The drone's electronics need a roof against rain and spray. It must lift straight off with the arms in place.

Heights are from the top of the lower frame plate, the rest from the frame's centre. The plate is 302 mm wide and reaches 164 mm ahead and 162 behind; a sponge seal on its edge fills a 3 mm gap. The plate's corners are cut off square to the arms, 161 mm from the centre, and ahead of the middle it narrows to 290 mm. Four 42 mm square arm roots leave at 45 degrees, centred 27 mm up at 166 mm out; separate collars fill 48 mm openings round them. Fixing posts, 7 mm thick, end 96 mm up at 46 mm to each side and 152 mm ahead and behind. The tallest unit reaches 107 mm, in the middle. A radar looks ahead from behind the nose.

Outside it carries a satellite aerial on an M10 stem, 130 mm behind the centre, an aerial with a 6 mm thread on each side and an 8 mm lamp at the rear. We need 200 a year.

The radar must see through it, so it can't be metal. I choose PC-ABS, which is tough in the cold and takes paint, moulded with a 2.2 mm wall.

At 200 a year the mould has to stay simple: two halves and no slides. The walls lean 1 degree for release. The four arm openings run down to the rim and widen a little on the way, which lets the mould open straight and lets the canopy lift off over the arms. The holes for the side aerials and the lamp would need slides, so they are drilled afterwards in a jig. Plastic enters where the aerial's stem will stand, and drilling its hole removes the mark.

The roof rises to about 131 mm, clear of the tallest unit, and its creases stiffen the thin skin. Under it, four bosses of 8 mm take heat-set inserts for the posts. The stem stands on a flat, 3 mm thick.

The part in build123d (millimetres):

```python
"""Canopy. z runs up from the ground, with the top of the lower frame plate at z = 572; the nose points to -y."""

import math
from build123d import *

CLEAR = {3: 3.4, 4: 4.5, 5: 5.5, 6: 6.6, 8: 8.4, 10: 10.5}
DECK_Z = 572
DECK_GAP = 50
CANOPY_Z, CANOPY_WALL, PORT_R, BOSS_Z, DRAFT = 567, 2.2, 166, 668, 1
LEAN = math.tan(math.radians(DRAFT))
CANOPY_HALF = [(62, -169), (86, -148.8), (150, -84.8), (150, -42), (156, -12), (156, 78.8), (68, 166.8)]
CANOPY_ROWS = [
    (-180, 673, (72, 671), (85, 664), (99, 661), (120, 654), 640),
    (-150, 686, (79, 678), (91, 667), (103, 664), (121, 656), 641),
    (-105, 696, (79, 683), (92, 669), (106, 664), (122, 656), 640),
    (-60, 701, (75, 688), (89, 672), (107, 668), (122, 659), 640),
    (-15, 703, (67, 693), (84, 677), (108, 675), (122, 667), 652),
    (50, 703, (56, 697), (75, 682), (109, 682), (122, 671), 640),
    (115, 697, (46, 694), (63, 680), (106, 678), (120, 665), 636),
    (180, 685, (39, 683), (55, 672), (103, 672), (120, 661), 636),
]
EAVES_X, EAVES_R = 166, 3
PORT_W = 48
CANOPY_LUGS = [(s * 46, t * 152) for s in (1, -1) for t in (1, -1)]
MAST_Y = 130
MAST_Z = 698
MAST_SEAT_T = 3
AERIAL_Z = 585
SIDE_X = 156
STATUS_Z, REAR_Y = 586, 166.8
ARM_ANGLES = {"front left": -45, "rear left": 45, "rear right": 135, "front right": 225}  # left and right as the pilot flies it
DIHEDRAL = 2
ROOT_X = 114
UP = (0, 0, 1)
LEFT = (1, 0, 0)
HANG = (Align.CENTER, Align.CENTER, Align.MAX)


def at(x, y, z, way=UP):
    """A place whose z axis points along way."""
    return Location(Plane((x, y, z), x_dir=(0, 1, 0) if abs(way[0]) > 0.99 else Vector(0, 1, 0).cross(Vector(way)) if way[0] else (1, 0, 0), z_dir=way))


def moved(place, plane):
    return Plane(place * plane.location)


def outline(points, plane=Plane.XY):
    """A face inside the points; a third number rounds that corner."""
    with BuildSketch(mode=Mode.PRIVATE) as sketch:
        Polygon(*[p[:2] for p in points], align=None)
        for x, y, radius in (p for p in points if len(p) == 3):
            fillet(sketch.vertices().sort_by_distance((x, y, 0))[0], radius)
    face = sketch.sketch.face()
    return plane * (face if face.normal_at().Z > 0 else -face)


def whole(half):
    """An outline from its +x half."""
    return half + [(-x, *rest) for x, *rest in reversed(half)]


def spin(profile, axis=Axis.Z, mode=Mode.ADD):
    """Turns a profile of (diameter, length) points about the axis."""
    points = [(d / 2, h) if axis == Axis.Z else (h, d / 2) for d, h in profile]
    revolve(outline(points, Plane.XZ), axis, mode=mode)


def bore(places, d, depth):
    """Holes that go in from each place, against its z axis."""
    with Locations(*places):
        Cylinder(d / 2, depth, align=HANG, mode=Mode.SUBTRACT)


def turn(point, degrees):
    c, s = math.cos(math.radians(degrees)), math.sin(math.radians(degrees))
    return point[0] * c - point[1] * s, point[0] * s + point[1] * c


def turned(profile, axis=Axis.Z):
    with BuildPart() as part:
        spin(profile, axis)
    return part.part


def canopy_plan(inset, z=0):
    plan = outline(whole([(*p, 9) for p in CANOPY_HALF]))
    return Pos(0, 0, z) * (Face(plan.outer_wire().offset_2d(-inset)) if inset else plan)


def roof_section(row, sink):
    """The roof across one row, lowered by sink: one spline, with a pole on each crease and one close to either side of it."""
    y, crown, *creases, eaves = row
    side = [Vector(x - sink * 0.5, y, z - sink * 1.05) for x, z in creases] + [Vector(EAVES_X, y, eaves - sink * 1.3)]
    lead = Vector(side[0].X * 0.45, y, crown - sink)
    near = lambda corner, other: corner + (other - corner).normalized() * 4.5
    half = [lead, *(p for before, corner, after in zip([lead, *side], side, side[1:]) for p in (near(corner, before), corner, near(corner, after))), side[-1]]
    poles = [Vector(-p.X, p.Y, p.Z) for p in reversed(half)] + half
    roof = Edge.make_bspline(poles, [0] * 3 + list(range(len(poles) - 2)) + [len(poles) - 3] * 3, 3)
    foot = Wire.make_polygon([poles[-1], (EAVES_X, y, CANOPY_Z - 20), (-EAVES_X, y, CANOPY_Z - 20), poles[0]], close=False)
    return Wire([roof, *foot.edges()])


def canopy_body(inset):
    """The canopy's skin, or with an inset the room inside it."""
    plan = canopy_plan(inset, CANOPY_Z)
    with BuildPart() as part:
        add(Solid.make_loft([roof_section(row, inset) for row in CANOPY_ROWS]))
        extrude(plan, 160, dir=UP, taper=DRAFT, mode=Mode.INTERSECT)
        if not inset:
            fillet(part.faces().sort_by(Axis.Z)[-1].edges(), EAVES_R)
        with Locations((0, MAST_Y, MAST_Z - MAST_SEAT_T * bool(inset))):
            Cone(25 - inset, 20 - inset, 14, align=HANG)
        if inset:  # bosses under the roof take heat-set inserts
            with Locations(*[(*p, BOSS_Z) for p in CANOPY_LUGS]):
                add(turned([(4, 0), (8, 0), (8.8, 22), (3.8, 22), (4, 7)]), mode=Mode.SUBTRACT)
    return part.part


def port_section(width, radius, open_to=None):
    """A rounded square about the stub where it passes the canopy; a notch widens down to open_to."""
    z = DECK_Z + DECK_GAP / 2 + (PORT_R - ROOT_X) * math.tan(math.radians(DIHEDRAL))
    low = (width / 2 + (z + width / 2 - open_to) * LEAN, open_to) if open_to else (width / 2, z - width / 2, radius)
    return whole([low, (width / 2, z + width / 2, radius)])


def port_notches():
    """The ports open downward so that the canopy lifts off; the port collars close them."""
    return [Solid.extrude(outline(port_section(PORT_W + 0.4, 9.2, CANOPY_Z - 4), moved(Rot(0, 0, a), Plane.YZ.offset(PORT_R - 8))), (*turn((16, 0), a), 0)) for a in ARM_ANGLES.values()]


def on_wall(angle, distance, z):
    """A place on the canopy's leaning wall, with x pointing outward."""
    return Rot(0, 0, angle) * Pos(distance, 0, CANOPY_Z) * Rot(0, -DRAFT, 0) * Pos(0, 0, z - CANOPY_Z)


AERIAL_SEATS, STATUS_SEAT = [on_wall(a, SIDE_X, AERIAL_Z) for a in (0, 180)], on_wall(90, REAR_Y, STATUS_Z)
OUTWARD = at(0, 0, 0, LEFT)

(foot, *skin), (opening, *lining) = (canopy_body(inset).faces().sort_by(Axis.Z) for inset in (0, CANOPY_WALL))
with BuildPart() as part:
    add(Solid(Shell([*skin, Face(foot.outer_wire(), [opening.outer_wire()]), *lining])))
    add(port_notches(), mode=Mode.SUBTRACT)
    bore([at(0, MAST_Y, MAST_Z)], CLEAR[10], MAST_SEAT_T)
    bore([seat * Pos(1, 0) * OUTWARD for seat in AERIAL_SEATS], CLEAR[6], 5)
    bore([STATUS_SEAT * Pos(1, 0) * OUTWARD], CLEAR[8], 5)

result = part.part
```
